- Two of these locate a lift-off cabinet panel of about 3.5 kg on its sill. The user can't see them while setting the panel down.
- Datum: underside of the panel's lower flange, on the pin's axis.
- Above: the flange, 1.5 mm steel sheet with a 5.2 mm hole; the pin stays fixed there.
- Below: the sill, 1.5 mm steel sheet with a 9 mm hole. The flange rests on it, so the pin carries no weight.
- The pin must find its hole when the panel comes down up to 3 mm out of place, then hold it within 0.5 mm.
- The panel is lifted 16 mm to clear the sill, so the pin must be shorter than that.
- The panel is of painted steel. 480 a year.

A pin that finds its own hole wants a cone, and a round part with a cone and a step is a lathe job. S235 bar welds to the sheet panel and takes the same coat.

The 5 mm shank is 1.5 mm long, so it fills the flange's thickness and ends flush for the weld. The step to 8 mm bears on the flange and sets the pin square.

Below it, 3 mm of full 8 mm diameter passes right through the 1.5 mm sill and leaves 0.5 mm all round in the 9 mm hole. The rest tapers to a 3 mm tip. That tip still enters when it is 4.5 - 1.5 = 3 mm off centre, which is the error allowed.

The pin stands 10 mm below the flange, so a 16 mm lift clears it by 6 mm.

The model, in FreeCAD:

```python
"""Panel pin, drawn tip up: z = 0 is the underside of the flange, and z points down once the pin is on the panel."""

import FreeCAD as App
import Part
from FreeCAD import Vector

SHEET = 1.5
PANEL_PIN_D, PANEL_PIN_TIP, PANEL_PIN_LAND, PANEL_PIN_L, PANEL_PIN_SHANK = 8, 3, 3, 10, 5  # the cone finds its hole from 3 aside


def turned(*profile):
    """A profile of (diameter, z), revolved about z."""
    points = [Vector(d / 2, 0, z) for d, z in profile]
    section = Part.Face(Part.makePolygon(points + points[:1]))
    return section.revolve(Vector(0, 0, 0), Vector(0, 0, 1), 360)


PANEL_PIN_OUTSIDE = [(PANEL_PIN_SHANK, -SHEET), (PANEL_PIN_SHANK, 0), (PANEL_PIN_D, 0), (PANEL_PIN_D, PANEL_PIN_LAND), (PANEL_PIN_TIP, PANEL_PIN_L)]

result = turned(*PANEL_PIN_OUTSIDE, (0, PANEL_PIN_L), (0, -SHEET))
Part.show(result)
```
